- **Job:** hangs one sweet potato, held upright in two wire loops, inside the mouth of a charcoal oven.
- **Datum:** the crest of a round lip in the mouth, 150 mm from the oven's axis; "out" is away from the axis.
- **Lip:** crest radius 3.5 mm. Behind it is a gutter 16 mm deep, closed by a wall 13.5 mm out. In front, a ledge juts 7 mm inward, 18 mm down.
- **Loops:** 3 mm wire, centred 5 mm out. Bore 73 mm at 154 mm down; bore 47 mm at 221 mm down. Both are welded to the stem.
- **Keep clear:** a fire basin of 96 mm radius is lifted up the axis; leave it 10 mm when loaded.
- **Potato:** 5 N, and as thin as 25 mm; it must not fall through.
- **Conditions:** 200 °C, steam, food contact.
- **Number:** 10,000 a year.

At 10,000 a year the stem should come off a wire bender in one go. So it is a single 3 mm stainless wire, bent in one plane with one radius. It is pickled and passivated only after the loops are welded on, as the welding heat spoils the steel's passive skin.

- **Hook:** 4 mm inside radius over the 3.5 mm crest. Its tip ends 13 mm down, 3 mm above the gutter's floor, so the crest carries the weight.
- **Inner leg:** it leaves the hook at 25° and so clears the jutting ledge, then drops to the large loop.
- **Cradle:** the wire tapers in with the two loops, crosses 7 mm below the small one and climbs the outer side. The gaps beside the cross wire are 23 mm, so a 25 mm potato stays in.

Loaded, the inner leg stands up to 42 mm from the line of the load, so 5 N gives 5 × 42 / 2.65 mm³ = 79 MPa. Its surface is 111 mm from the axis when empty. A loaded basket swings in by about 4 mm, which still leaves the basin 10 mm.

The model, in CadQuery:

```python
"""Basket stem.

The origin is the centre of the hook's bend, 4 mm below the lip's crest; +X points out, away from the oven's axis, and +Z up.
"""

from math import cos, radians, sin, tan
import cadquery as cq

BASKET_WIRE = 3
BASKET_BEND = 5.5
HOOK_FLARE = 25
HOOK_TIP = 12
LOOP_R, LOOP_DROP, SMALL_LOOP_R, BASKET_TAPER = 38, 150, 25, 11
BASKET_OUT = 5  # hangs it within 2 degrees of plumb, empty or loaded
SMALL_LOOP_DROP = LOOP_DROP + (LOOP_R - SMALL_LOOP_R) / tan(radians(BASKET_TAPER))
BASKET_DROP = SMALL_LOOP_DROP + 7  # the cross wire lies close under the small loop, so that a 25 mm potato stays in


def basket_path():
    """From the hook's tip over the lip, down the inner side, across under the potato and up the outer side."""
    flare, taper = radians(HOOK_FLARE), radians(BASKET_TAPER)
    apex = BASKET_BEND / sin(flare)
    tip = BASKET_BEND / tan(flare) + HOOK_TIP

    def side(way, drop):
        return BASKET_OUT + way * (LOOP_R + BASKET_WIRE / cos(taper) - (drop - LOOP_DROP) * tan(taper)), -drop

    waist = side(-1, LOOP_DROP - 8)
    points = [(tip * sin(flare), apex - tip * cos(flare)), (0, apex), (waist[0], apex + waist[0] / tan(flare)), waist,
              side(-1, BASKET_DROP), side(1, BASKET_DROP), side(1, LOOP_DROP - 4)]
    return cq.Wire.makePolygon([cq.Vector(x, 0, z) for x, z in points]).fillet(BASKET_BEND)


path = basket_path()
result = (
    cq.Workplane(cq.Plane(origin=path.startPoint(), xDir=(0, 1, 0), normal=path.tangentAt(0)))
    .circle(BASKET_WIRE / 2)
    .sweep(path)
)
```
